On one side of a toy gearbox the output shaft has to drive a crank outside and, in other builds, an axle below. Places are measured outward from the gearbox's middle.

- The shaft is a steel hexagon, 2 mm across flats, ending at 16.2 mm.
- The ABS side plate has a 6.8 mm hole from 17 to 18.5 mm.
- The crank disc has a hexagon peg, 4 mm across flats and 5 mm long, with its shoulder at 22.3 mm. A child pushes it in with about 20 N, which must not shift the piece along the shaft.
- The next gear's hub ends at 11 mm.
- The lower axle lies 18 mm away and has a 20-tooth, module 1 wheel, which reaches in between 7 and 17 mm.
- The gearbox floor is 10.6 mm below the shaft.
- 4.8 N mm at stall, 171 rpm free at the motor's rated 1.2 V, no lubricant. One per kit, 200,000 kits a year.

Bearing, coupling and gear share one axis, so one acetal moulding does all three and runs dry in the ABS plate.

The lower wheel needs 2 x 18 - 20 = 16 teeth here. Their tips reach 9.1 mm, 1.5 mm clear of the floor. They stand from 11.8 to 14.3 mm. The piece is fed through the wheel's free face, and the 0.8 mm before it is room for the gate's stub.

An 8.4 mm collar ends at 16.8 mm, 0.2 mm inside the plate, and a 6.6 mm journal runs in the hole. The shaft's socket is blind. Its floor meets the shaft's end at 16.2 mm and takes the child's push, and only the last 1.5 mm grips. The crank's socket is 5.1 mm deep from outside. Between the two stands 1 mm of wall with a 1 mm hole, where the mould's core pins meet.

The part in FreeCAD (millimetres):

```python
"""Take-off sleeve."""

import math
import FreeCAD as App
import Part
from FreeCAD import Vector

LEAD_IN = 0.3
GRIP = 0.02  # a hexagon socket on the steel shaft
BODY_HALF = 18.5
PLATE_T = 1.5
MODULE = 0.5
PRESSURE_ANGLE = 20
BACKLASH = 0.06
PINION_TOOTH, WHEEL_TOOTH = (0.9, 1.4), (1.1, 1.25)  # addendum and dedendum in modules: deep, to stay in mesh through the bearings' play
SHAFT = 2
HEX_SHAFT_L = 28
SHAFT_GRIP_L = 1.5
SHAFT_SLIDE = 0.06
SLEEVE_D, SLEEVE_END, THRUST_D, RUNNING_PLAY = 6.6, 22.3, 8.4, 0.2
TAKE_OFF_MODULE, TAKE_OFF_TEETH, TAKE_OFF_W = 1, 16, 2.5
GATE_ROOM = 0.8
WHEEL_TO = 11
HEX_SHAFT_FROM = -11.8
KEY_L = 5
DISC_KEY = 4


def polar(length, angle, z=0):
    return Vector(length * math.cos(math.radians(angle)), length * math.sin(math.radians(angle)), z)


INSIDE = BODY_HALF - PLATE_T
THRUST = INSIDE - RUNNING_PLAY
HEX_SHAFT_TO = HEX_SHAFT_FROM + HEX_SHAFT_L
TAKE_OFF_FROM = WHEEL_TO + GATE_ROOM


def hexagon(flats, z):
    """A hexagon across its flats, with a corner along x."""
    r = flats / 2 / math.cos(math.radians(30))
    points = [polar(r, 60 * k, z) for k in range(6)]
    return Part.makePolygon(points + [points[0]])


def hex_socket(flats, low, high):
    """A hexagon hole along z, with a lead-in at its upper mouth."""
    steps = [(low, flats), (high - LEAD_IN, flats), (high, flats + 2 * LEAD_IN)]
    return Part.makeLoft([hexagon(size, z) for z, size in steps], True, True)


def shaft_socket(floor, mouth):
    """A blind hexagon along z. The steel shaft slides in, and is gripped only where it bottoms."""
    steps = [(floor, -GRIP), (floor + SHAFT_GRIP_L, -GRIP), (floor + SHAFT_GRIP_L + LEAD_IN, SHAFT_SLIDE), (mouth - LEAD_IN, SHAFT_SLIDE), (mouth, SHAFT_SLIDE + 2 * LEAD_IN)]
    return Part.makeLoft([hexagon(SHAFT + over, z) for z, over in steps], True, True)


def spur(teeth, shift, module=MODULE):
    """Involute teeth; the first points along x. Pinions are shifted out and topped, their wheels shifted in."""
    angle = math.radians(PRESSURE_ANGLE)
    pitch = module * teeth / 2
    addendum, dedendum = PINION_TOOTH if shift > 0 else WHEEL_TOOTH
    base, root, tip = pitch * math.cos(angle), pitch + module * (shift - dedendum), pitch + module * (shift + addendum)

    def half(r):
        local = math.acos(min(base / r, 1))
        thickness = module * (math.pi / 2 + 2 * shift * math.tan(angle)) - BACKLASH
        return math.degrees(thickness / (2 * pitch) + math.tan(angle) - angle - math.tan(local) + local)

    start, step = max(base, root), 360 / teeth
    radii = (start, (start + tip) / 2, tip)
    edges = []
    for centre in (k * step for k in range(teeth)):
        if start > root:
            edges.append(Part.LineSegment(polar(root, centre - half(root)), polar(start, centre - half(root))).toShape())
        edges.append(Part.Arc(*[polar(r, centre - half(r)) for r in radii]).toShape())
        edges.append(Part.Arc(*[polar(tip, centre + way * half(tip)) for way in (-1, 0, 1)]).toShape())
        edges.append(Part.Arc(*[polar(r, centre + half(r)) for r in reversed(radii)]).toShape())
        if start > root:
            edges.append(Part.LineSegment(polar(start, centre + half(root)), polar(root, centre + half(root))).toShape())
        edges.append(Part.Arc(*[polar(root, centre + a) for a in (half(root), step / 2, step - half(root))]).toShape())
    return Part.Face(Part.Wire(edges))


start = TAKE_OFF_FROM
shaft_end = HEX_SHAFT_TO

key_floor = SLEEVE_END - KEY_L - 0.1
profile = [(0, start), (THRUST_D / 2, start), (THRUST_D / 2, THRUST), (SLEEVE_D / 2, THRUST),
           (SLEEVE_D / 2 - 0.05, SLEEVE_END - 0.2), (SLEEVE_D / 2 - 0.25, SLEEVE_END), (0, SLEEVE_END), (0, start)]
sleeve = Part.Face(Part.makePolygon([Vector(x, 0, z) for x, z in profile]))
part = sleeve.revolve(Vector(0, 0, 0), Vector(0, 0, 1), 360)

# drives the 20-tooth wheel on the land builds' axle under the body
gear = spur(TAKE_OFF_TEETH, 0, TAKE_OFF_MODULE).extrude(Vector(0, 0, TAKE_OFF_W))
part = part.fuse(gear.translated(Vector(0, 0, start))).removeSplitter()

part = part.cut(hex_socket(DISC_KEY, key_floor, SLEEVE_END))
part = part.cut(Part.makeCylinder(SHAFT / 4, key_floor - shaft_end, Vector(0, 0, shaft_end)))
part = part.cut(shaft_socket(-shaft_end, -start).rotated(Vector(0, 0, 0), Vector(1, 0, 0), 180))

result = part
Part.show(result)
```
